Floor of a low indoor vehicle that lifts 1,000 kg racks; 300 a year. Datum: midway between the drive wheels, x forward, y left.

- Top face 33 mm above the ground, at least 22 mm free below.
- Fits inside covers with inner faces at R581 (bow) and R561 (stern) about the datum, x -536 and y ±406.
- Casters sweep 73 mm radius at (-400, ±245) and (400, ±150).
- Drive gearboxes, 112 mm wide about x 0, dip through it from y ±227 outward, with 135 mm wheels beyond.
- A camera looks down at the datum.
- A battery, 184 by 326 mm, stands on the plate in a tray centred at (-407, 0).
- Six suspension seats stand at (-170, ±288), (-170, ±362), (363, 0) and (437, 0). Each has an 88 by 20 mm foot, two M8 screws 70 mm apart and an 8 mm dowel. A pair carries up to 7.6 kN, which pulls it up off the plate, and needs a flat, common seat.
- Frame walls 10 mm thick are welded on top, and six ribs 8 mm thick, two beside each pair of seats.
- Brackets and trays use M4 to M6 screws, to an issued hole list.

The plate has to carry the suspension and let most of the running gear through. I laser-cut it from 8 mm S355. The stronger grade suits the M8 threads, which have only 7.5 mm of depth at the seats.

The outline stays 2 mm inside the covers. Caster holes of 156 mm leave 5 mm round the swept circle. The wheel bays are 140 wide and start at y 224, 3 mm inside the gearboxes. A 68 mm hole serves the camera. A window of 130 by 170 mm under the battery tray saves 1.4 kg.

Slots 0.2 mm wider than the tabs of walls and ribs locate the frame for welding. Welding pulls the plate out of flat, so three lands of 98 by 104 mm are milled 0.5 deep afterwards, one under each pair of seats. The dowel holes are cut undersize and reamed to 7.97 in the same clamping, for a press fit: a laser does not hold that size, and welding moves the holes. The outline, the large openings and the whole underside have their edges broken by 0.3 mm for hands and paint.

The part in build123d (millimetres):

```python
"""Base plate. Its underside lies on z = 0, which is 25 mm above the ground."""

import math
from build123d import *

HALF_W = 410
BOW_R, STERN_R, STERN_FLAT = 585, 565, 540
CORNER_R = 26
SKIN = 4
BOW_SEAM = 362
STERN_SEAM = -342
SEAM_SCREW_X = 10
LEDGE_SCREW_X = -108
EDGE_BREAK = 0.3  # cut edges that a hand meets are chamfered so much, or tumbled
SIDES = (-1, 1)


def ring_of(radius, count, start=0):
    return [polar(radius, start + 360 * k / count) for k in range(count)]


def polar(radius, angle, about=(0, 0)):
    return about[0] + radius * math.cos(math.radians(angle)), about[1] + radius * math.sin(math.radians(angle))


def grid(pitch, about=(0, 0)):
    return [(about[0] + i * pitch[0] / 2, about[1] + j * pitch[1] / 2) for i in SIDES for j in SIDES]


DOWEL_PRESS = 7.97
BASE_T = 8
BASE_GAP = 6
WALL_T = 10
WALL_Y = 210
WALL_OUT = WALL_Y + WALL_T
WHEEL_BAY, WHEEL_BAY_Y, CASTER_HOLE, CAMERA_HOLE = 140, 224, 156, 68
TAB, TAB_PLAY, WALL_TABS, BULKHEAD_TABS, RIB_TAB = (30, 6), 0.1, (-235, -110, 120, 250), (-120, 120), 60
BATTERY_WINDOW = (130, 170)
FRONT_BULKHEAD_X = 280
REAR_BULKHEAD_X = -305
RIB_T = 8
RIB_OFFSET = 66
BEAM_RIB_Y = 58
POST_SCREW_Y = 29
LEDGE_BRACKET_DEPTH = 44
LEDGE_FOOT_SCREWS = [(s * 24, 26) for s in SIDES]
CHARGER_FOOT_SCREWS = [(y, -20) for y in (-100, 0, 100)]
BUSH_FLANGE = (35, 1.5)
END_PLAY = 0.5
BUSH_GAP = BUSH_FLANGE[1] + END_PLAY
ROCKER_T = 20
PIVOT_X = -170
ROCKER_Y = 325
BEAM_X = 400
BOSS_L = 50
REAR_CASTER = (-400, 245)
FRONT_CASTER_Y = 150
PIVOT_SCREW_X = 35
PIVOT_LAND, PIVOT_LAND_DEPTH = (98, 104, 11), 0.5  # milled in the base after welding
PIVOT_LANDS = [*(Pos(PIVOT_X, s * ROCKER_Y) for s in SIDES), Pos(BEAM_X, 0) * Rot(Z=90)]
SEAT_OFFSET = (BOSS_L + ROCKER_T) / 2 + BUSH_GAP
SEAT_DOWELS = [(PIVOT_X, s * ROCKER_Y + k * SEAT_OFFSET) for s in SIDES for k in SIDES] + [(BEAM_X + k * SEAT_OFFSET, 0) for k in SIDES]
CAMERA_FEET = ring_of(71, 2, 90)
BATTERY_X = -407
BATTERY_TRAY_PITCH = (100, 200)
TRAY_PILLARS = [(460, s * 40) for s in SIDES]
SCANNER_X = 520
SCANNER_PITCH = (50, 98)
SCANNER_PILLARS = [(x, s * y) for x, y in ((535, 110), (492, 260)) for s in SIDES]
EAR_L = 14
UNITS = {
    "driver": ((102, 72, 30), [(0, 24), (0, -24), (-38, 0), (-38, 24), (38, 24), (38, -24)]),  # motor, encoder, supply, two for the bus, brake resistor
    **dict.fromkeys(("fuse", "charge fuse", "control fuse", "precharge"), ((44, 34, 28), [(0, -8), (0, 8)])),
    **dict.fromkeys(("right resistor", "left resistor"), ((100, 50, 26), [(38, 0)])),
    "release": ((84, 26, 24), [(x, 0) for x in (-32, -16, 16, 32)]),  # two brakes, read-back, supply
    "contactor": ((50, 50, 48), [(0, 8), (0, -8), (-16, -16), (-16, 16)]),
    "busbar": ((40, 64, 30), [(-10, -8), (-10, 24), (10, 8), (10, 24), (-10, -24), (10, -24)]),
    "converter": ((130, 64, 34), [(-52, 0), (52, 0)]),
    "controller": ((130, 100, 36), [(x, y) for y in (-34, 34) for x in (-48, 0, 48)]),
    "safety": ((96, 100, 36), [(x, y) for y in (-13, 13, 39, -39) for x in (-36, -12, 12, 36)]),
    "switch": ((86, 42, 24), [(x, 0) for x in (-35, -21, -7, 7, 21, 35)]),
    "radio": ((76, 44, 22), [(x, 0) for x in (-27, -9, 9, 27)]),
    "terminals": ((98, 26, 24), [(14 * k, 0) for k in range(-3, 4)]),
    "imu": ((40, 40, 18), [(0, 0)]),
}
ON_BASE = {"imu": (200, -20, 90), "right resistor": (270, -295, -90), "left resistor": (270, 295, 90)}


def ears(unit, x=0, y=0, angle=0):
    return [polar(s * (UNITS[unit][0][0] + EAR_L) / 2, angle, (x, y)) for s in SIDES]


PIVOT_SCREWS = [p for s in SIDES for p in grid((2 * PIVOT_SCREW_X, 2 * SEAT_OFFSET), (PIVOT_X, s * ROCKER_Y))] + grid((2 * SEAT_OFFSET, 2 * PIVOT_SCREW_X), (BEAM_X, 0))
POST_SCREWS = [(x + k * SEAM_SCREW_X, s * (HALF_W - SKIN - POST_SCREW_Y)) for s in SIDES for x in (STERN_SEAM, BOW_SEAM) for k in SIDES]
BRACKET_SCREWS = [(SKIN - STERN_FLAT - v, u) for u, v in CHARGER_FOOT_SCREWS]
LEDGE_SCREWS = [(LEDGE_SCREW_X + u, s * (HALF_W - LEDGE_BRACKET_DEPTH + v)) for s in SIDES for u, v in LEDGE_FOOT_SCREWS]
BASE_TAPS = {8: PIVOT_SCREWS, 6: POST_SCREWS + BRACKET_SCREWS + LEDGE_SCREWS, 5: CAMERA_FEET + grid(BATTERY_TRAY_PITCH, (BATTERY_X, 0)) + TRAY_PILLARS + SCANNER_PILLARS,
             4: grid(SCANNER_PITCH, (SCANNER_X, 0)) + [p for unit, at in ON_BASE.items() for p in ears(unit, *at)]}


def holes(table):
    """Circles from {diameter: places}."""
    with BuildSketch(mode=Mode.PRIVATE) as sketch:
        for d, places in table.items():
            with Locations(places):
                Circle(d / 2)
    return sketch.sketch


def windows(table):
    with BuildSketch(mode=Mode.PRIVATE) as sketch:
        for at, size in table:
            with Locations(at):
                RectangleRounded(*size, 12)
    return sketch.sketch


def base_openings(face):
    """Those for casters, battery and camera."""
    return [wire for wire in face.inner_wires() if wire.bounding_box().size.X > 2 * TAB[0]]


with BuildPart() as part:
    with BuildSketch() as plan:
        side, bow, stern, flat = HALF_W - BASE_GAP, BOW_R - BASE_GAP, STERN_R - BASE_GAP, STERN_FLAT - BASE_GAP
        bow_x, stern_x, flat_y = math.sqrt(bow**2 - side**2), math.sqrt(stern**2 - side**2), math.sqrt(stern**2 - flat**2)
        with BuildLine():
            ThreePointArc((bow_x, -side), (bow, 0), (bow_x, side))
            Line((-flat, -flat_y), (-flat, flat_y))
            for s in SIDES:
                Line((bow_x, s * side), (-stern_x, s * side))
                RadiusArc((-stern_x, s * side), (-flat, s * flat_y), -s * stern)
        make_face()
        fillet(plan.vertices(), CORNER_R)
        with Locations([(0, s * HALF_W) for s in SIDES]):
            RectangleRounded(WHEEL_BAY, 2 * (HALF_W - WHEEL_BAY_Y), 8, mode=Mode.SUBTRACT)
        casters = [(x, s * y) for x, y in (REAR_CASTER, (BEAM_X, FRONT_CASTER_Y)) for s in SIDES]
        add(holes({CASTER_HOLE: casters, CAMERA_HOLE: [(0, 0)], DOWEL_PRESS: SEAT_DOWELS, **BASE_TAPS}), mode=Mode.SUBTRACT)
        add(windows([((BATTERY_X, 0), BATTERY_WINDOW)]), mode=Mode.SUBTRACT)
        for thickness, angle, places in ((WALL_T, 0, [(x, s * (WALL_Y + WALL_T / 2)) for x in WALL_TABS for s in SIDES]),
                                         (WALL_T, 90, [(x + WALL_T / 2, y) for x in (REAR_BULKHEAD_X, FRONT_BULKHEAD_X) for y in BULKHEAD_TABS]),
                                         (RIB_T, 90, grid((2 * RIB_OFFSET, 2 * (WALL_OUT + RIB_TAB)), (PIVOT_X, 0))),
                                         (RIB_T, 0, [(FRONT_BULKHEAD_X + WALL_T + RIB_TAB, s * BEAM_RIB_Y) for s in SIDES])):
            with Locations(places):
                Rectangle(TAB[0] + 2 * TAB_PLAY, thickness + 2 * TAB_PLAY, angle, mode=Mode.SUBTRACT)
    extrude(amount=BASE_T)
    sole, top = part.faces().filter_by(Plane.XY).sort_by(Axis.Z)
    chamfer([*sole.edges(), *(e for wire in (top.outer_wire(), *base_openings(top)) for e in wire.edges())], EDGE_BREAK)
    with BuildSketch(Plane.XY.offset(BASE_T)):
        with Locations(PIVOT_LANDS):
            RectangleRounded(*PIVOT_LAND)
    extrude(amount=-PIVOT_LAND_DEPTH, mode=Mode.SUBTRACT)

result = part.part
```
